Shaft for a rotary feedthrough below a vacuum chamber; 200 a year. Depths run down from the mounting face.

- Spindle, 39 mm, brings 250 W. Its foot is at −3: pilot 28 H6, 15 deep, then M24 x 1.5; socket 60 deep. Locking screw at −52.
- Throat 41 mm, to 1; purge gas leaves through it.
- Two magnetic pole rings, bore 48.2, at 13.9–29.9 and 35.1–51.1. Each ferrofluid ring holds 0.2 bar; the first pole must hold 1.5.
- Bearings 7208 at 63–81 and 145–163, spacer between, nut M40 x 1.5.
- Motor hub, bore 35.02, from 184.5, with encoder to 236.5; key 10 x 8 x 32; nut M32 x 2.
- Water union, M22 x 1.5, 26 mm deep, at 299. Its standing 8 mm tube, guide 12.3 mm, reaches −30.

Water: 2 l/min. Peak torque 12 N m, 1,500 rpm, 181 N upward. Ammonia at the top.

The seal sends its flux through the shaft, while water and ammonia wet it. 17-4PH is magnetic, stainless and hardens by ageing. The shaft is turned, gun-drilled, aged and ground between centres.

Six teeth would hold 6 x 0.2 = 1.2 bar, too little. Each pole gets twelve, for 2.4 bar. At 0.4 mm width and 1.3 mm pitch they take 14.7 mm of its 16. At 48 mm diameter they leave a gap of 0.1 mm. Above them the shaft is 39 mm, so purge gas has 1 mm all round in the throat.

The 12.5 mm water bore lets the tube's guide pass and ends 35 mm inside the spindle's foot, near the heat. At 2 l/min, 250 W warms the water by 1.8 K.

The front journal is 40.01 mm and the rear one 40.00, so the warmed front bearing slides over the rear seat. Between them the shaft is relieved to 39.6 mm.

Torque is harmless: in the upper thread's relief, 21.7 mm outside, 12 N m gives 7 N/mm². Two flats at the tail take a 27 mm spanner.

The part in CadQuery (millimetres):

```python
"""Shaft."""

from math import dist, radians, tan
import cadquery as cq

COLLAR_THREAD = (32, 2)
NOSE_THREAD = (24, 1.5)
NUT_THREAD = (40, 1.5)
TAIL_THREAD = (22, 1.5)
HOUSING_L = 169
PLATE_Z = 32.5
SEAL_D = 48
TEETH, TOOTH_W, TOOTH_PITCH, TOOTH_H = 12, 0.4, 1.3, 0.7
POLE_L = 16
MAGNET_T = 5
CAGE_T = MAGNET_T + 0.2  # the thickest magnet stays clear of the clamping force
CAGE_Z = PLATE_Z - CAGE_T / 2
POLE_Z = (CAGE_Z - POLE_L, CAGE_Z + CAGE_T)
BEARING_W = 18
BEARING_Z = (63, 145)
NUT_Z = BEARING_Z[1] + BEARING_W
SPACER_Z = BEARING_Z[0] + BEARING_W
JOURNAL_D, REAR_JOURNAL_D, HUB_SEAT_D = 40.01, 40, 34.98  # k5; js5, so that the warmed front bearing slides over it
SHAFT_WAIST_D, SPACER_LAND = 39.6, 3  # relieved between the journals
SPINDLE_Z, PILOT_D, PILOT_L, STUB_Z, NOSE_Z = -3, 28, 14, -44, -58
NOSE_D = PILOT_D - 0.01  # h6, in the spindle's H6 pilot; each is ground together with its shoulder
STUB_D, LOCK_Z, LOCK_R, LOCK_W = 20, -52, 9, 8  # flat for the spindle's set screw, above the reactor's base plate
CENTRE_D, TAIL_CENTRE_D = 5, 23  # 60 degree seats for grinding
WATER_BORE, WATER_BORE_END = 12.5, -38
KEY_W, KEY_H, KEY_L, KEY_Z, KEY_FLOOR = 10, 8, 32, 205, 12.5  # DIN 6885
THREAD_END, TAIL_D, TAIL_END, TAIL_TAP = 275, 29, 299, 29
TAIL_AF, TAIL_FLAT_W, TAIL_FLAT_Z = 26.9, 14, 283  # for a 27 spanner
SPINDLE_D = 39
RING_L = 38
STACK_L = 25
ROTOR_L = 29
STACK_SEAT = 20.5
STACK_Z = HOUSING_L + STACK_SEAT
ROTOR_Z = STACK_Z - (ROTOR_L - STACK_L) / 2
HUB_LIP = 3
HUB_Z = ROTOR_Z - HUB_LIP
COVER_Z = HOUSING_L + RING_L
WEB_END = 19.5
ENCODER_W = 10
ENCODER_Z = COVER_Z + WEB_END
COLLAR_Z = ENCODER_Z + ENCODER_W


def corners(profile):
    """The profile's points, with its chamfers cut."""
    points = []
    for k, (d, z, *cut) in enumerate(profile):
        if not cut:
            points.append((d, z))
            continue
        for d1, z1, *_ in (profile[k - 1], profile[(k + 1) % len(profile)]):
            share = cut[0] / dist((d / 2, z), (d1 / 2, z1))
            points.append((d + (d1 - d) * share, z + (z1 - z) * share))
    return points


def turned(profile):
    """The solid of revolution of a profile of diameters and heights."""
    points = [(d / 2, z) for d, z in corners(profile)]
    return cq.Workplane("XZ").polyline(points).close().revolve(360, (0, 0, 0), (0, 1, 0))


def band(outside, bore, start, end):
    return [(bore, start), (outside, start), (outside, end), (bore, end)]


def cone_depth(d):
    """Of a 60 degree cone, from this diameter to its point."""
    return d / 2 / tan(radians(30))


def tap_drill(thread):
    return round(thread[0] - thread[1], 2)


def tap_room(thread):
    """Drilled depth under a blind thread."""
    return min(2.5 * thread[1], 3)


SHAFT_WAIST = [(JOURNAL_D, SPACER_Z + SPACER_LAND), (SHAFT_WAIST_D, SPACER_Z + SPACER_LAND + 1),
               (SHAFT_WAIST_D, BEARING_Z[1] - SPACER_LAND - 1), (REAR_JOURNAL_D, BEARING_Z[1] - SPACER_LAND)]
NUT_SEAT = [(SHAFT_WAIST_D, NUT_Z - 1), (NUT_THREAD[0], NUT_Z), (NUT_THREAD[0], HUB_Z, 1)]  # the thread is 6g, so the bearings pass over it
SHAFT = [(0, NOSE_Z), (STUB_D, NOSE_Z, 0.8), (STUB_D, STUB_Z), (NOSE_THREAD[0], STUB_Z, 1.2),
         (NOSE_THREAD[0], SPINDLE_Z - PILOT_L), (NOSE_D, SPINDLE_Z - PILOT_L, 0.5),
         (NOSE_D, SPINDLE_Z), (SPINDLE_D, SPINDLE_Z, 0.3), (SPINDLE_D, POLE_Z[0] - 2), (SEAL_D, POLE_Z[0] - 2, 1),
         (SEAL_D, BEARING_Z[0], 0.3), (JOURNAL_D, BEARING_Z[0]), *SHAFT_WAIST,
         (REAR_JOURNAL_D, NUT_Z - 2), *NUT_SEAT,
         (HUB_SEAT_D, HUB_Z), (HUB_SEAT_D, COLLAR_Z - 1, 0.5), (COLLAR_THREAD[0], COLLAR_Z - 1), (COLLAR_THREAD[0], THREAD_END - 1.5),
         (TAIL_D, THREAD_END), (TAIL_D, TAIL_END, 0.5), (0, TAIL_END)]
RELIEFS = [(21.7, SPINDLE_Z - PILOT_L - 3, SPINDLE_Z - PILOT_L), (37.7, NUT_Z - 1, NUT_Z + 2), (29, COLLAR_Z - 1, COLLAR_Z + 3)]
TOOTH_BANDS = [z + (POLE_L - TEETH * TOOTH_PITCH - (TOOTH_PITCH - TOOTH_W)) / 2 for z in POLE_Z]  # where the first slot starts
FUNNEL_Z = TAIL_END - TAIL_TAP - tap_room(TAIL_THREAD)
TAIL_DRILL = tap_drill(TAIL_THREAD)
BORE = [(0, WATER_BORE_END), (WATER_BORE, WATER_BORE_END),
        (WATER_BORE, FUNNEL_Z - cone_depth(TAIL_DRILL - WATER_BORE)), (TAIL_DRILL, FUNNEL_Z),  # leads the tube guide into the water bore
        (TAIL_DRILL, TAIL_END - TAIL_TAP), (TAIL_THREAD[0], TAIL_END - TAIL_TAP),
        (TAIL_THREAD[0], TAIL_END - cone_depth(TAIL_CENTRE_D - TAIL_THREAD[0])), (TAIL_CENTRE_D, TAIL_END), (0, TAIL_END)]
NOSE_CENTRE = [(0, NOSE_Z), (CENTRE_D, NOSE_Z), (0, NOSE_Z + cone_depth(CENTRE_D))]

slots = [z + k * TOOTH_PITCH for z in TOOTH_BANDS for k in range(TEETH + 1)]
shaft = turned(SHAFT)
for root, start, end in RELIEFS + [(SEAL_D - 2 * TOOTH_H, z, z + TOOTH_PITCH - TOOTH_W) for z in slots]:
    shaft = shaft.cut(turned(band(SEAL_D + 1, root, start, end)))
shaft = shaft.cut(turned(BORE)).cut(turned(NOSE_CENTRE))

lock_flat = cq.Workplane("YZ", origin=(-LOCK_R, 0, LOCK_Z)).rect(STUB_D, LOCK_W).extrude(-5)
keyway = cq.Workplane("YZ", origin=(KEY_FLOOR, 0, KEY_Z)).slot2D(KEY_L, KEY_W, 90).extrude(KEY_H)
shaft = shaft.cut(lock_flat).cut(keyway)
for side in (1, -1):
    tail_flat = cq.Workplane("YZ", origin=(side * TAIL_AF / 2, 0, TAIL_FLAT_Z)).rect(TAIL_D, TAIL_FLAT_W).extrude(side * 5)
    shaft = shaft.cut(tail_flat)

result = shaft
```
